- A scrubbing roller throws grit and litter backwards into a shallow hopper. This part bridges the gap between the floor and the hopper's front edge, and stops the litter from rolling out again.
- Datum, with the brush deck raised: y from the drive axle (forward negative), z from the floor.
- Roller: 70 mm diameter, axis at y -121, z 46. Nothing may touch it.
- Hopper: floor's upper face at z 18.2, beginning at y -90; plastic, 2.2 mm thick. Clear width between its side walls is 330 mm.
- In work the deck comes down, and the region near y -99 drops by about 9.2 mm. There the part should just skim the floor and give way to joints 4 mm high.
- Detergent, oil traces, sharp grit. It is a wearing part; 2,500 a year for new machines.

The shape is the same all along the roller, so I extrude it in nitrile rubber and cut it to length. Nitrile takes oil and detergent, and a rubber edge folds over a joint where a rigid one would catch.

The tip's lowest point is at z 9.4 with the deck raised, so with the deck down it runs about 0.2 mm above the floor. From there a ramp rises at about 55° to z 29. It passes the hopper's floor and ends as a lip nearly 9 mm above the foot, which keeps the litter in when the roller stops.

The ramp is 2.6 mm thick where it leaves the hopper and 1.7 at the tip. The taper lets the tip give more easily, but the rubber still bends most just below the hopper's edge, where a load on the tip has its longest lever. It stays 3.6 mm from the roller.

A foot 2 mm thick and about 10 mm long lies on the hopper's floor and is bonded there. The length of 329.4 mm leaves 0.3 mm at each end. When the tip wears, the strip is peeled off and a new one bonded in.

The part in FreeCAD (millimetres):

```python
"""Hopper flap. A rubber ramp: with the deck down it skims the floor, and its top keeps the debris in."""

import FreeCAD as App
import Part
from FreeCAD import Vector

HOPPER_X, HOPPER_Y, HOPPER_Z, HOPPER_WALL = (-173, 161.4), (-84, -70), (16, 82.4), 2.2      # a drawer between the roller and the right tyre
FLAP_TIP = (-99, 10)
FLAP_X = (HOPPER_X[0] + HOPPER_WALL + 0.3, HOPPER_X[1] - HOPPER_WALL - 0.3)


def flap_section():
    (y, z), floor, edge = FLAP_TIP, HOPPER_Z[0] + HOPPER_WALL, HOPPER_Y[0] - 9
    return [(y, z), (y + 1.6, z - 0.6), (edge + 0.8, 15.3), (edge + 2.7, floor), (edge + 13, floor), (edge + 13, floor + 2), (edge + 4, floor + 2), (edge + 9, 28), (edge + 7.2, 29)]


points = [Vector(FLAP_X[0], y, z) for y, z in flap_section()]
section = Part.Face(Part.makePolygon(points + points[:1]))
flap = section.extrude(Vector(FLAP_X[1] - FLAP_X[0], 0, 0))

result = flap
Part.show(result)
```
